- Right side of the hood over a mask aligner's front optics. It carries one edge of the mirror's plate and supports the hood's sheet cover.
- Datum: the optics bed's top and the hood's rear end.
- Bed: 15 mm plate, reachable from below.
- Mirror's plate: 16 mm thick, sloping at 45° and rising to the rear. Its lower surface, which holds the mirror, passes 137 mm forward of the datum at 118 mm height. Its edge meets the cheek 117 mm right of the hood's middle.
- Cover: its inside runs up at 263 mm forward to a height of 52.6 mm, slopes to 266 mm high at 61.6 mm forward, then runs level to the rear. Its edge is 125 mm from the middle.
- A side bar covers the lowest 25 mm outside.
- Load: half of 2.0 kg of mirror and plate, 10 N.
- 50 pieces a year, for a clean room.

The cheek's real task is to hold the mirror at 45°; the 10 N hardly loads it. One flat plate carries both the mirror's screw holes and the foot on the bed, so no joint between them can shift the angle.

I mill it from 6061 plate, 8 mm thick, and anodise it. That fills the space from the mirror's plate to the cover's edge. Its outline follows the cover's inside, so the sheet lies on it all along.

Three M3 screws go through the cheek into the mirror's plate, one low and two high. The outer two are 298 mm apart. Their heads sink 3 mm and end flush, with 5 mm of metal under them. The lowest counterbore starts 33 mm above the bed, clear of the side bar.

Two M4 screws come up through the bed into the lower edge, 170 mm apart. One M3 thread in the top edge holds the cover.

The part in OpenSCAD (millimetres):

```openscad
// Right cheek. x runs to the right, y to the rear and z up.
// The sizes count from the machine's planes: the hood's middle is at x = 0, its rear end at y = 297 and the bed's top at z = 1597.
// The finished part's origin lies on the bed's top, 132.5 mm forward of the hood's rear end, in the middle of the cheek's thickness.

$fn = 96;
eps = 0.01;

SHEET = 2;
WAFER_Y = 160;
BEAM_Z = 1715;

// The room that the cheek takes in the machine, with the cover's sheet in front and on top: [from, to] along each axis
HOOD_CHEEK_X = [117, 125];
HOOD_CHEEK_Y = [32, 297];
HOOD_CHEEK_Z = [1597, 1865];
HOOD_CHEEK_XM = (HOOD_CHEEK_X[0] + HOOD_CHEEK_X[1]) / 2;
HOOD_CHEEK_YM = (HOOD_CHEEK_Y[0] + HOOD_CHEEK_Y[1]) / 2;
HOOD_LINE = [
    [HOOD_CHEEK_Y[0] + 1, HOOD_CHEEK_Z[0]],
    [HOOD_CHEEK_Y[0] + 1, 1650],
    [235, HOOD_CHEEK_Z[1] - 1],
    [HOOD_CHEEK_Y[1], HOOD_CHEEK_Z[1] - 1]
];

// M4 screws from the bed
HOOD_FOOT_SCREWS = [for (y = [70, 240]) [120.5, y, HOOD_CHEEK_Z[0]]];
HOOD_FOOT_LENGTH = 16;
HOOD_FOOT_GRIP = 10;

// M3 screw from the top
HOOD_TOP_SCREW = [HOOD_CHEEK_XM, 287, HOOD_CHEEK_Z[1] - SHEET];
HOOD_TOP_LENGTH = 6;
HOOD_TOP_GRIP = 2;

// M3 screws into the edge of the mirror plate, which leans 45 degrees
MIRROR_PLATE_SCREWS = [for (y = [-125, 157, 173]) [HOOD_CHEEK_X[0], y, 10]];
MIRROR_PLATE_GRIP = 5;
MIRROR_PLATE_SINK = 3;
M3_CLEARANCE = 3.4;
M3_CAP_HEAD = 5.5;

function left_of(a, b) = let (d = b - a) [-d[1], d[0]] / norm(d);

// The line that runs that far to the left of this one.
function beside(line, distance) =
    let (n = len(line))
    [for (i = [0 : n - 1])
        let (
            a = left_of(line[max(i - 1, 0)], line[max(i, 1)]),
            b = left_of(line[min(i, n - 2)], line[min(i + 1, n - 1)])
        )
        line[i] + (a + b) * distance / (1 + a * b)];

// The cheek's outline in (y, z), rounded at the brow and the crown.
module outline() {
    edge = beside(HOOD_LINE, -SHEET / 2);
    centres = beside(HOOD_LINE, -SHEET / 2 - SHEET);
    hull() {
        polygon([edge[0], edge[3], [HOOD_CHEEK_Y[1], HOOD_CHEEK_Z[0]]]);
        for (i = [1, 2])
            translate(centres[i]) circle(r = SHEET);
    }
}

// Clearance hole and counterbore, along z from the clamped face to the head.
module clear(d, grip, head, sink) {
    translate([0, 0, -eps]) cylinder(d = d, h = grip + 2 * eps);
    translate([0, 0, grip]) cylinder(d = head + 1, h = sink + eps);
}

// Tapped hole, up from the face: the thread runs two pitches past the tip and the drill two further.
module tap(d, pitch, length, grip) {
    depth = length - grip + 2 * pitch;
    translate([0, 0, -eps]) cylinder(d = d, h = depth + eps);
    cylinder(d = d - pitch, h = depth + 2 * pitch);
}

module right_cheek() {
    translate([-HOOD_CHEEK_XM, -HOOD_CHEEK_YM, -HOOD_CHEEK_Z[0]])
    difference() {
        translate([HOOD_CHEEK_X[0], 0, 0])
            rotate([90, 0, 90])
                linear_extrude(height = HOOD_CHEEK_X[1] - HOOD_CHEEK_X[0])
                    outline();

        translate([0, WAFER_Y, BEAM_Z])
            rotate([45, 0, 0])
                for (p = MIRROR_PLATE_SCREWS)
                    translate(p)
                        rotate([0, 90, 0])
                            clear(M3_CLEARANCE, MIRROR_PLATE_GRIP, M3_CAP_HEAD, MIRROR_PLATE_SINK);

        for (p = HOOD_FOOT_SCREWS)
            translate(p)
                tap(4, 0.7, HOOD_FOOT_LENGTH, HOOD_FOOT_GRIP);

        translate(HOOD_TOP_SCREW)
            rotate([180, 0, 0])
                tap(3, 0.5, HOOD_TOP_LENGTH, HOOD_TOP_GRIP);
    }
}

right_cheek();
```
